The figure's head is closed from behind by a removable cover that glows with the light inside. It carries no wires. Datum: neck axis, at the height of the face's middle; y back, z up, mm.

- Front shell: joint plane through y -6.2, its top leaning forward 8°. Outline 120 wide, top at z 36.5. A lip 1.5 high stands 1.1 inside the outline.
- Front shell's posts: Ø5.5, tips at (±44.5, -8.2, 14) and (±44.5, -4.2, -14), for 2.5 × 10 screws from behind.
- Neck: a groove from z -44 to -41.75 round a 64 × 48.6 oval, under a 69 × 52.4 flange. The cover closes round its back half.
- Inside: two sensor boards, 32 × 46, centred at (±18, 26, -3.5), with plugs reaching y 35. The cover mustn't screen them.
- 100 N down on the crown.
- 5,000 a year, for dry rooms and cold porches.

A cover round radio sensors can't be metal, and this one must also glow, so it is moulded in diffusing PC with a 2 mm wall. The shape is a full dome that ends at y 59, behind the boards and their plugs. A dome also carries a push on the crown down its sides better than a flat back.

The load leaves through the floor, which sits in the neck's groove: 2 mm thick in 2.25, with 0.2 mm round the oval. It rises 3° outward so that the tool can open along y.

The joint is lapped. A recess 1.65 mm deep takes the front's lip and hides the light that a plain butt joint would leak.

Four 8.6 mm tubes reach forward to the posts. Each has a 1 mm deep socket that centres on its post, a 2 mm floor under the screw head, and a well to the outside. That leaves 8 mm of the screw in the post.

The part in build123d (millimetres):

```python
"""Head rear."""

import functools
import math
from build123d import *

WALL = 2
DRAFT, RIB_DRAFT = 1, 0.5
PLAY = 0.15
WIDE_PLAY = 0.2
LIP_H, LIP_GAP = 1.5, 0.1  # head and trunk part at their widest outline, with a lapped seam
CLEAR_D = 2.8
LEAD_IN = 0.3
BOSS_D, WELL_D, TUBE_D, SPIGOT = 5.5, 5.8, 8.6, 1
FACE_Z = 113.5
SEAM_ROW = (60, 36.5, -57, -3.5, 0.615, 0.5)
SEAM_LEAN = 8  # the seam runs from the crown to the middle of the neck
NAPE_Y, DOME_POWERS = 59, (2.6, 2.2, 1.25)  # the dome's end, and its fullness at the sides, crown and nape
HEAD_SCREWS = [(x, z) for x in (-44.5, 44.5) for z in (-14, 14)]
BELLY_DEPTH = 0.76
NECK_Z = 69.5
THROAT_R = 32
NECK_SLOPE = 3


def tan(angle):
    return math.tan(math.radians(angle))


def seam_y(z):
    return (NECK_Z - FACE_Z - z) * tan(SEAM_LEAN)


FRONT = Vector(0, -1, 0)
BACK = Vector(0, 1, 0)


def turned(profile, at, way):
    """A round feature on the line from at along way; profile lists diameter and distance."""
    plane = Plane(at, z_dir=way)
    points = [(0, profile[0][1]), *((d / 2, z) for d, z in profile), (0, profile[-1][1])]
    outline = Wire.make_polygon([plane.from_local_coords((r, 0, z)) for r, z in points])
    return Solid.revolve(Face(outline), 360, Axis(at, way))


def flare(length):
    return 2 * length * tan(RIB_DRAFT)


def boss(at, way, length, d=BOSS_D, start=0.0):
    """A post from its tip at toward its root."""
    return turned([(d, start), (d + flare(length - start), length)], at, way)


def screw_well(at, way, floor=WALL, length=60):
    """The way of a screw to the boss at: a clearance hole in a floor, and a well for its head."""
    return turned([(CLEAR_D, -SPIGOT), (CLEAR_D, floor), (WELL_D, floor), (WELL_D + flare(length), length)], at, way)


def boss_socket(at, way, depth=SPIGOT):
    d = BOSS_D + 2 * PLAY
    return turned([(d, 0), (d + flare(depth), depth - LEAD_IN), (d + flare(depth) + 2 * LEAD_IN, depth)], at, way)


def oval_turn(profile):
    """A half section turned about z and flattened to the trunk's oval."""
    with BuildPart() as ring:
        with BuildSketch(Plane.YZ):
            add(profile)
        revolve(axis=Axis.Z)
    return ring.part.solid().transform_geometry(Matrix([[1, 0, 0, 0], [0, BELLY_DEPTH, 0, 0], [0, 0, 1, 0], [0, 0, 0, 1]]))


def head_section(y, slope, row):
    """A closed oval on the plane through y whose top lies further back by slope."""
    half, top, bottom, mid, full_top, full_bottom = row
    edges = []
    for side, z, full in ((1, top, full_top), (-1, top, full_top), (-1, bottom, full_bottom), (1, bottom, full_bottom)):
        quarter = [(half, mid), (half, mid + full * (z - mid)), (full * half, z), (0, z)]
        points = [(side * u, y + slope * v, v) for u, v in quarter]
        edges.append(Edge.make_bezier(*(points if side * (z - mid) > 0 else points[::-1])))
    return Wire(edges)


def inset_row(row, inset, chin=1.15):
    half, top, bottom, *rest = row
    return (half - inset, top - inset, bottom + inset * chin, *rest)


def seam_section(inset=0.0):
    return head_section(seam_y(0), -tan(SEAM_LEAN), inset_row(SEAM_ROW, inset))


@functools.cache
def under_head(inset=0.0):
    """All that lies under the head's floor, which rises a little from the neck outward."""
    z = NECK_Z - FACE_Z + inset
    inner, outer = z - 8 * tan(NECK_SLOPE), z + 50 * tan(NECK_SLOPE)
    with BuildSketch() as profile:
        Polygon((0, z - 30), (THROAT_R + 50, z - 30), (THROAT_R + 50, outer), (THROAT_R - 8, inner), (0, inner), align=None)
    return oval_turn(profile.sketch)


def neck_hole():
    with BuildPart() as hole:
        with BuildSketch(Plane.XY.offset(NECK_Z - FACE_Z + WALL + 0.5)):
            Ellipse(THROAT_R + WIDE_PLAY, THROAT_R * BELLY_DEPTH + WIDE_PLAY)
        extrude(amount=-40)
    return hole.part


@functools.cache
def head_rear_body(inset=0.0):
    half, top, bottom, mid, *full = inset_row(SEAM_ROW, inset)
    sections = []
    for angle in range(0, 89, 8):
        s = math.sin(math.radians(angle))
        wide, high, low = (math.sqrt(1 - s**power) * (1 - s * tan(1.5 * DRAFT)) for power in DOME_POWERS)
        row = (half * wide, mid + (top - mid) * high, mid + (bottom - mid) * low, mid, *full)
        sections.append(head_section(seam_y(0) + s * (NAPE_Y - inset - seam_y(0)), (s - 1) * tan(SEAM_LEAN), row))
    with BuildPart() as body:
        add(Solid.make_loft(sections))
        add(under_head(inset), mode=Mode.SUBTRACT)
    return body.part


def head_lap(outer, height, clear):
    """What lies inside the seam's outline less outer, drawn backward; it stops clear above the neck."""
    with BuildPart() as lap:
        extrude(Face(seam_section(outer)), amount=height, dir=BACK)
        split(bisect_by=Plane.XY.offset(NECK_Z - FACE_Z + WALL + clear))
    return lap.part


def head_screw_places():
    return [Vector(x, seam_y(z), z) for x, z in HEAD_SCREWS]


@functools.cache
def make_head_rear():
    room, mid_wall = head_rear_body(WALL), head_rear_body(WALL / 2)
    with BuildPart() as shell:
        add(head_rear_body())
        add(room, mode=Mode.SUBTRACT)
        add(neck_hole(), mode=Mode.SUBTRACT)
        add(head_lap(WALL / 2 - LIP_GAP, LIP_H + PLAY, 1.5), mode=Mode.SUBTRACT)
        for at in head_screw_places():
            add(boss(at, BACK, 70, TUBE_D, -SPIGOT) - (boss(at, BACK, 80, 2 * TUBE_D, 5) - mid_wall))
            add([screw_well(at, BACK), boss_socket(at, FRONT)], mode=Mode.SUBTRACT)
    return shell.part


result = make_head_rear()
```
